Design the lid sheet of a gas abatement cabinet. From its middle, x runs towards the outlet and y towards the operator. The frame is 813 × 457 mm, with M4 threads at x 0, ±197, ±394, y ±216, and at (±394, 0).

A riser stands at x −160. Its fixed flange, 228.6 mm across, is already there when the lid goes down. Behind it, hands must reach valves through x −350 to 30, y 20 to 188. Two thin covers close these openings, with M4 screws at (−270, −63.5), (−160, −127), (−50, −63.5), (−359, 20), (39, 20), (−359, 197), (−160, 197) and (39, 197).

A 1 kg flame relay needs M4 threads at (113, −4) and (158, −71). Cables pass grommets for 20 mm holes at (135, 100) and (133, 16). One of them brings the relay 115 V, so the lid is earthed by a wire to an M4 weld stud on its underside, at (300, 182).

Beyond x 220, let in air through at least 11,000 mm², without admitting a 12 mm finger. Yearly: 100.

The lid has to pass over a flange that is wider than the riser below it, so it starts with a 234 mm hole, 2.7 mm clear of the flange all round. The access opening, 380 × 168 mm with 6 mm corners, runs into that hole. The two covers close both afterwards.

I chose 1.5 mm DC01, laser-cut flat and powder coated. The frame carries the edges, and the relay adds only 1 kg. The outline is 808 × 453 mm, just inside the frame, with twelve 5 mm holes for its screws.

Covers and relay are screwed on from above, and 1.5 mm holds only two M4 threads. Ten 5.4 mm holes therefore take clinch nuts.

Air enters by 32 slots of 60 × 6 mm near the outlet end. Each has 352 mm², so together they give 11,300 mm², and half a finger's width keeps the finger out. Two 20 mm holes take the grommets.

Powder would insulate the lid from the frame, so its screws can't be trusted to earth it. The M4 earth stud is a separate part and needs no hole: it is welded to the underside at (300, 182) before coating, and masked from the powder.

CAD program (FreeCAD, mm):

```python
"""Top panel."""

import FreeCAD as App
import Part
from FreeCAD import Vector

CLINCH_HOLE = {4: 5.4, 5: 6.4}
LENGTH = 813
DEPTH = 457
TUBE = 25
SHEET = 1.5
PANEL_HOLE = 5  # wide for M4, over a frame that is drilled after welding
END_X = LENGTH / 2
SIDE_Y = DEPTH / 2
RAIL_X, RAIL_Y = END_X - TUBE / 2, SIDE_Y - TUBE / 2
PANEL_DEEP = 453
TOP_LONG = 808
PANEL_R = 2
TOP_SCREW_X = [RAIL_X * k / 2 for k in range(-2, 3)]
TOP_SCREWS = [(x, y) for y in (-RAIL_Y, RAIL_Y) for x in TOP_SCREW_X] + [(-RAIL_X, 0), (RAIL_X, 0)]
SLOT_LONG, SLOT_WIDE, SLOT_PITCH, SLOT_ROWS = 60, 6, 14, 80  # air slots
TOP_SLOTS = (2, 16)
TOP_SLOTS_X = 295
TOP_HOLE = 234
COLLAR_CIRCLE = 254
HATCH_LONG, HATCH_FROM, HATCH_TO, HATCH_LAP, HATCH_R = 380, 20, 188, 18, 6  # the opening over the valves
RISER_X = -160
RELAY_X, RELAY_Y = 133, -19
BASE_SCREWS = [(-20, 15), (25, -52)]
BASE_ENTRY = (0, 35)
GROMMET_AT = (135, 100)
GROMMET_HOLE = 20
GROMMETS = [GROMMET_AT, (RELAY_X + BASE_ENTRY[0], RELAY_Y + BASE_ENTRY[1])]
X = Vector(1, 0, 0)
Z = Vector(0, 0, 1)


def heading(angle):
    return App.Rotation(Z, angle).multVec(X)


def circle_of(d, count, start):
    return [heading(start + 360 * k / count) * (d / 2) for k in range(count)]


COLLAR_HOLES = circle_of(COLLAR_CIRCLE, 6, 30)[:3]
HATCH_HOLES = [(side * (HATCH_LONG + HATCH_LAP) / 2, y) for y, sides in ((HATCH_FROM, (-1, 1)), (HATCH_TO + HATCH_LAP / 2, (-1, 0, 1))) for side in sides]
COLLAR_SCREWS = [(RISER_X - p.x, -p.y) for p in COLLAR_HOLES] + [(RISER_X + x, y) for x, y in HATCH_HOLES]
TOP_NUTS = COLLAR_SCREWS + [(RELAY_X + x, RELAY_Y + y) for x, y in BASE_SCREWS]


def holes(places, d):
    """Cutters for round holes through the sheet."""
    return [Part.makeCylinder(d / 2, SHEET, Vector(x, y, 0)) for x, y in places]


def rounded_plate(x, y, long, wide, r):
    """A plate of the sheet's thickness with rounded corners, its low corner at x, y."""
    box = Part.makeBox(long, wide, SHEET, Vector(x, y, 0))
    corners = [e for e in box.Edges if e.BoundBox.ZLength > SHEET / 2]
    return box.makeFillet(r, corners)


def slot(x, y):
    """Cutter for an air slot centred at x, y."""
    r = SLOT_WIDE / 2
    a = SLOT_LONG / 2 - r
    edges = [
        Part.LineSegment(Vector(x - a, y - r, 0), Vector(x + a, y - r, 0)).toShape(),
        Part.Arc(Vector(x + a, y - r, 0), Vector(x + a + r, y, 0), Vector(x + a, y + r, 0)).toShape(),
        Part.LineSegment(Vector(x + a, y + r, 0), Vector(x - a, y + r, 0)).toShape(),
        Part.Arc(Vector(x - a, y + r, 0), Vector(x - a - r, y, 0), Vector(x - a, y - r, 0)).toShape(),
    ]
    return Part.Face(Part.Wire(edges)).extrude(Vector(0, 0, SHEET))


panel = rounded_plate(-TOP_LONG / 2, -PANEL_DEEP / 2, TOP_LONG, PANEL_DEEP, PANEL_R)

cutters = holes(TOP_SCREWS, PANEL_HOLE)
riser = Part.makeCylinder(TOP_HOLE / 2, SHEET, Vector(RISER_X, 0, 0))  # passes over the riser's flange
riser.rotate(Vector(RISER_X, 0, 0), Z, 90)  # the seam falls inside the hatch
cutters.append(riser)
cutters.append(rounded_plate(RISER_X - HATCH_LONG / 2, HATCH_FROM, HATCH_LONG, HATCH_TO - HATCH_FROM, HATCH_R))
cutters += holes(TOP_NUTS, CLINCH_HOLE[4])
cutters += holes(GROMMETS, GROMMET_HOLE)
# air slots near the outlet end
columns, rows = TOP_SLOTS
for i in range(columns):
    for j in range(rows):
        cutters.append(slot(TOP_SLOTS_X + (i - (columns - 1) / 2) * SLOT_ROWS, (j - (rows - 1) / 2) * SLOT_PITCH))

result = panel.cut(cutters)
Part.show(result)
```
